Each side of a mower's hinged front flap needs a member that carries the flap on its pivot, 2 mm outside the head's end plate, and ties its pieces together. Measured forward and up from the pivot, a bush of 19.75 mm, it meets a 4 mm sheet whose top face starts at (53, 45) and rises 8 degrees over 298 mm, a 40 mm tube that butts on it at (101, 27), a 40 mm tube that passes through at (348, 62), and a removable 12 mm chain rod at (255, 32). If the flap's corner runs into a tree, one side takes the tracks' full push of 9.4 kN; 200 are needed a year.

All the interfaces lie in one plane, so a flat plate joins them without a bend. It is laser-cut from 10 mm S355. At the pivot, 9.4 kN on 19.75 x 10 mm is 48 MPa, low enough for a plain reamed 20 mm hole that turns directly on the bush.

The outline is a band drawn round four circles: 30 mm radius at the pivot, 31 mm round the front tube, and 24 mm at the sheet's root and below the chain rod. It has no inner corners where a crack could start. Its upper edge stands 6 to 7 mm above the sheet, which leaves a ledge for the weld.

The front tube passes through a 40.3 mm hole and locates the plate before welding. The rod's hole is 12.5 mm, so the rod draws out sideways when chains are changed.

The model, in CadQuery:

```python
"""Flap cheek. The plate's x points to the rear and its y up, from the mower's rotor axis; the pivot is at (-255, 180)."""

import math
import cadquery as cq

FLAP_PIVOT = (-255, 180)
FLAP_T = 4
CHEEK_T = 10
FLAP_PIN_D = 20
FLAP_ROOT = (-308, 225)
FLAP_L = 298
FLAP_RISE = 8
LIP_D = 40
CURTAIN = (-510, 212)
CURTAIN_ROD_D = 12


def polar(r, degrees):
    return r * math.cos(math.radians(degrees)), r * math.sin(math.radians(degrees))


def bearing_of(a, b):
    return math.degrees(math.atan2(b[1] - a[1], b[0] - a[0]))


def around(*circles):
    """The outline of a band laid anticlockwise round circles (u, v, radius)."""
    normals = [bearing_of(a, b) - math.degrees(math.acos((a[2] - b[2]) / math.dist(a[:2], b[:2])))
               for a, b in zip(circles, circles[1:] + circles[:1])]

    def touch(c, angle):
        u, v = polar(c[2], angle)
        return c[0] + u, c[1] + v

    outline = cq.Workplane("XY").moveTo(*touch(circles[0], normals[-1]))
    for k, c in enumerate(circles):
        start, end = normals[k - 1], normals[k]
        turn = (end - start) % 360
        if k > 0:
            outline = outline.lineTo(*touch(c, start))
        outline = outline.threePointArc(touch(c, start + turn / 2), touch(c, end))
    return outline.close()


def on_flap(along, above=0):
    ahead, up = polar(1, FLAP_RISE)
    return FLAP_ROOT[0] - along * ahead + above * up, FLAP_ROOT[1] + along * up + above * ahead


LIP = on_flap(FLAP_L - 3, -FLAP_T - LIP_D / 2)

result = (
    around((*FLAP_PIVOT, 30), (*on_flap(5, -18), 24), (*LIP, 31), (CURTAIN[0] - 10, CURTAIN[1] - 8, 24))
    .moveTo(*FLAP_PIVOT).circle(FLAP_PIN_D / 2)
    .moveTo(*LIP).circle((LIP_D + 0.3) / 2)
    .moveTo(*CURTAIN).circle((CURTAIN_ROD_D + 0.5) / 2)
    .extrude(CHEEK_T)
)
```
